When a server slide is right out, its middle member must not run home until the inner member has come back. Design the latch for this.

The datum is its pivot, a 4 mm pin on the middle member's web; lengths run rearward. The web stands upright in the rack: above and below the pivot are measured along it, under the latch square to it. The latch lies 0.1 mm off that web. A window in the web, 3 mm above to 3 mm below the pivot and 19.4 to 27.3 mm behind it, gives access to the outer member's stop tab. With the slide out, the tab's front face stands at 27.1 mm. It comes from above and ends 0.25 mm below the pivot's height, 1.25 to 2.25 mm under the latch; the outer web is at 2.4 mm.

The returning inner member brings a flange from the front, its inside face 11.4 mm above the pivot. It must turn the latch clear and hold it so. The middle member's own flange, 13.4 mm above the pivot at the latch's underside, ends the latch's swing the other way just past 5 degrees. A spring tip presses down 7 mm ahead of the pivot, 1.6 mm below its centre.

A shove puts 50 N on the latch. 200,000 a year, greased, indoors.

The latch is a flat lever with one bent leg: 1.5 mm DC01 from a progressive die, case hardened because leg and nose rub, then zinc plated.

The leg goes through the window, 20 to 26.5 mm behind the pivot. It ends 2.3 mm under the latch, so it covers the tab's full thickness and clears the outer web by 0.1 mm. Held by the flange, its upper face stands 0.5 mm beyond the tab's tip and the tab passes. When the spring swings the latch by 5 degrees, the leg's end moves up 2.3 mm and stands wholly in front of the tab, 0.5 mm away. The shove then acts slightly above the pivot and turns the leg further in, so the spring need not hold the load.

A nose reaches 11.4 mm up from the pivot. The returning flange pushes on its front edge, turns the latch, and then slides along the nose's tip.

The tail's edge is slanted, so the spring's tip bears well short of its end.

CAD program (CadQuery, mm):

```python
"""Middle latch. Its leg drops in before the outer member's stop; the inner member's flange cams its nose back.

The origin is on the pivot's axis at the latch's underside, which faces the web. In the rack -x is up; y runs rearward."""

from math import cos, radians, sin
import cadquery as cq

T, R, RACE = 1, 0.8, 1.27
WRAP = 35
BEND = R + T / 2
REACH = RACE + T / 2 + BEND
SIN, COS = sin(radians(WRAP)), cos(radians(WRAP))
OUTER_X = 16.1
INNER_X = OUTER_X - 2 * REACH * COS
INNER_Z = 3.2
LEVER_T = 1.5
LEVER_R = 0.75
PIVOT_D = 4
BOSS = 4.2
FLANGE = 1.55  # straight part of the leg, past its bend
LATCH_AT = (2.5, 625)
LEG_X = 1.5
LEG_Y = (20, 26.5)
LATCH_WIRE = (1.5, 18, 8)
SPRING_ARM = 7

INNER_SLOPE = (INNER_Z - REACH * SIN - BEND) / COS
INNER_WEB = INNER_X - REACH * COS + INNER_SLOPE * SIN


def hairpin_run(d, leg, flare):
    """Half of a wire spring, from the back of its loop: bends as (angle, centre-line radius), then the leg."""
    return [(-120, (PIVOT_D + d) / 2 + 0.15), (30 + flare, 2), leg]


def hairpin_tip(*sizes):
    """Distance of the wire's tip from the spring's middle line."""
    loop, neck, leg = hairpin_run(*sizes)
    a, b = radians(loop[0]), radians(loop[0] + neck[0])
    return -(loop[1] + neck[1]) * sin(a) + neck[1] * sin(b) + leg * cos(b)


LATCH_TIP = hairpin_tip(*LATCH_WIRE)
SPRING_HALF, SPRING_SEAT = LATCH_TIP + LATCH_WIRE[0] / 2, -INNER_WEB - R  # half the spring's width, and the seat of its other leg from the pivot
SPRING_EDGE = SPRING_SEAT + 2 * SPRING_HALF


def spring_tail(edge):
    """Outline of the latch ahead of the pivot: the spring's tip bears on a slanted edge, well short of its end."""
    return [(-BOSS, 2), (-BOSS, -BOSS), (SPRING_EDGE - 0.7, -BOSS), (SPRING_EDGE + 1, -SPRING_ARM - 4), (edge, -SPRING_ARM - 4), (edge, 2)]


nose, root = -8.92 - LATCH_AT[0], LEG_X - LEVER_T / 2 - LEVER_R
plan = (
    cq.Workplane("XY")
    .polyline(spring_tail(5) + [(root, 16), (root, LEG_Y[1] + 1.5), (nose + 4, LEG_Y[1] + 1.5), (nose, 22), (nose, 19)])
    .close()
    .extrude(LEVER_T)
    .edges("|Z")
    .filter(lambda e: not 18 < e.Center().y < 23)
    .fillet(0.8)
    .faces("<Z")
    .workplane(origin=(0, 0, 0))
    .hole(PIVOT_D + 0.2)
)

outer_r = LEVER_R + LEVER_T
c45 = cos(radians(45))
leg = (
    cq.Workplane("XZ", origin=(root, LEG_Y[1], 0))
    .moveTo(0, LEVER_T)
    .threePointArc((outer_r * c45, outer_r * c45 - LEVER_R), (outer_r, -LEVER_R))
    .lineTo(outer_r, -LEVER_R - FLANGE)
    .lineTo(LEVER_R, -LEVER_R - FLANGE)
    .lineTo(LEVER_R, -LEVER_R)
    .threePointArc((LEVER_R * c45, LEVER_R * c45 - LEVER_R), (0, 0))
    .close()
    .extrude(LEG_Y[1] - LEG_Y[0])
)

result = plan.union(leg)
```
